- This is the rear cross member of a hanging clamp's welded frame. All positions are from its middle, along its length.
- Frame rails butt against its front face, tops flush: 30 x 40 mm at ±160 mm, 30 x 30 mm at ±400 mm.
- Three plates under it, at 0 and ±400 mm, carry a shaft. Each pulls down with up to 0.8 kN.
- At ±680 mm a swinging side frame turns in a 36 mm round boss, 34 mm long. Its axis is parallel to the rails, 25 mm below the beam's top. If the frame jams while it swings down, it pushes the boss up with up to 1.3 kN.
- Oil blocks stand on top. Their M8 bolts pass vertically at -442, -358, -141, -109, 50, 105, 358 and 442 mm, each in a 14 mm sleeve that is welded in.
- Overall length 1,500 mm at most.
- 150 a year, outdoors.

A closed section suits a member that is bent, twisted and hung with attachments. I take 50 x 30 x 3 mm tube in S355, standing on edge, 1,430 mm long.

The inner rails are the main supports. The worst moment there comes from a jammed side frame: 1.3 kN x 520 mm = 676 Nm. At a pair of 14 mm holes the section still has about 3,300 mm³, so it sees some 200 MPa at most, even without the sleeves' help.

The 50 mm depth is also needed for the bosses: a 36 mm hole leaves 7 mm above and below. The beam runs on 17 mm past each hole, for the weld and an end plug.

It is sawn, then drilled in a jig: two 36 mm holes through the side walls, and eight 14 mm holes from top to bottom. After welding it is powder coated with the frame.

The part in CadQuery (millimetres):

```python
"""Rear beam."""

import cadquery as cq

BEAM = (30, 50, 3, 6)
BOLT_TUBE = (14, 2.5)
FRAME_TOP = 295
BEAM_LENGTH = 1430
BEAM_Z = FRAME_TOP - BEAM[1] / 2
OUTER_Y = 400
BOSS = 36
SIDE_PIVOT = (680, BEAM_Z)
VALVE_Y = 50
VALVE_BOLTS = (0, 55)
MANIFOLD_BOLT = (33, 42)
SIDE_BLOCK_Y = -125
SIDE_BOLTS = 32
BLOCK_BOLTS = [y + s * half for y, half in ((-OUTER_Y, MANIFOLD_BOLT[1]), (OUTER_Y, MANIFOLD_BOLT[1]), (SIDE_BLOCK_Y, SIDE_BOLTS / 2)) for s in (-1, 1)] + [VALVE_Y + y for y in VALVE_BOLTS]


def tube(width, height, wall, radius, length):
    outer = cq.Workplane("XY").box(width, height, length).edges("|Z").fillet(radius)
    inner = (
        cq.Workplane("XY")
        .box(width - 2 * wall, height - 2 * wall, length)
        .edges("|Z")
        .fillet(radius - wall)
    )
    return outer.cut(inner)


def cross_holes(diameter, plane, positions):
    """Drills for going right through the beam, at positions along it."""
    return (
        cq.Workplane(plane)
        .pushPoints([(0, z) for z in positions])
        .circle(diameter / 2)
        .extrude(100, both=True)
    )


holes_z = BLOCK_BOLTS

beam = (
    tube(*BEAM, BEAM_LENGTH)
    .cut(cross_holes(BOSS, "YZ", (-SIDE_PIVOT[0], SIDE_PIVOT[0])))
    .cut(cross_holes(BOLT_TUBE[0], "XZ", holes_z))
)

result = beam
```
